Design the boiling flask for an extraction unit, nominal 250 ml. Heights are from the lowest point of the bulb.

It lies loose in a heated metal hollow of 43 mm spherical radius, whose rim is 30.5 mm up. The bulb must be round and between 83 and 86 mm across to get its heat. At the top it takes a standard NS 29/32 cone: 29.2 mm at the wide end, 1 in 10, 32 mm long. The wide end must sit 138.5 mm up. A drip tip 22 mm across hangs 45 mm below that level and must stay free. A support plate lies 9 mm above the joint.

Hexane, acetone or ethanol boils inside for hours; the seat is near 190 °C. The glass above can press down with 60 N. The flask gets machine washed, oven dried and weighed. Six to a unit, 1,800 a year.

Boiling solvent over a 190 °C seat calls for borosilicate 3.3: it resists all three solvents and expands little. The flask is shaped by lampwork, annealed, and its socket ground last.

The bulb is 85 mm outside with a 1.6 mm wall. Its inside radius of 40.9 mm gives 287 ml, so 250 ml fits below the neck. The wall stays thin and even, because heat must pass it and thick spots crack.

A 12 mm radius runs the bulb into a neck 33 mm wide. Inside, the neck measures 29.8 mm, which leaves 3.9 mm round the drip tip.

The socket follows NS 29/32 over 32 mm and is blown with stock for grinding. Its wall is about 2 mm, and a beaded lip 36.4 mm wide strengthens the rim that gets knocked. A round bottom can't stand on a bench, so the flask needs a ring there.

CAD program (CadQuery, mm):

```python
"""Flask."""

import cadquery as cq
from math import acos, atan2, cos, sin, sqrt, tan

NS29 = (14.6, 13, 32)
BULB_R = 42.5
BULB_WALL = 1.6
NECK_R = 16.5
FLASK_TOP = 96
GLASS_WALL = 2


def rounded(points):
    """Turns each corner (u, v, radius) into a line and an arc (u, v, u on the way, v on the way)."""
    out = []
    for i, p in enumerate(points):
        if len(p) != 3:
            out.append(p)
            continue
        at = cq.Vector(*p[:2])
        a, b = ((cq.Vector(*points[k][:2]) - at).normalized() for k in (i - 1, i + 1))
        half = acos(a.dot(b)) / 2
        start, end, mid = at + a * (p[2] / tan(half)), at + b * (p[2] / tan(half)), at + (a + b).normalized() * (p[2] / sin(half) - p[2])
        out += [(start.x, start.y), (end.x, end.y, mid.x, mid.y)]
    return out


def turned(profile):
    """Revolves a profile of (r, z) that starts on the axis, closed along the axis."""
    start, *rest = rounded(profile)
    sketch = cq.Workplane("XZ").moveTo(*start)
    for p in rest:
        sketch = sketch.threePointArc(p[2:], p[:2]) if len(p) == 4 else sketch.lineTo(*p)
    return sketch.lineTo(0, profile[-1][1]).close().revolve(360, (0, 0), (0, 1))


def bulb(r, neck, blend):
    """A ball about the origin that runs into a neck."""
    rise = sqrt((r + blend) ** 2 - (neck + blend) ** 2)
    a = atan2(rise, neck + blend)
    return [(0, -r), (r * cos(a), r * sin(a), r, 0), (neck, rise, neck + blend - blend * cos(a / 2), rise - blend * sin(a / 2))]


def socket(joint, top):
    """Outside of a socket with its beaded lip."""
    wide, small, length = joint
    return [(small + GLASS_WALL, top - length), (wide + GLASS_WALL + 0.3, top - 5), (wide + 3.6, top - 3.5, 1.5), (wide + 3.6, top, 1.5), (wide + 1, top)]


def taper(joint, top):
    """A ground face, from its small end up."""
    return [(joint[1], top - joint[2]), (joint[0], top)]


outer = bulb(BULB_R, NECK_R, 12) + [(NECK_R, FLASK_TOP - 39, 8)] + socket(NS29, FLASK_TOP)
room = bulb(BULB_R - BULB_WALL, NECK_R - BULB_WALL, 12 + BULB_WALL) + [(NECK_R - BULB_WALL, FLASK_TOP - 40, 6)] + taper(NS29, FLASK_TOP)

result = turned(outer).cut(turned(room))
```
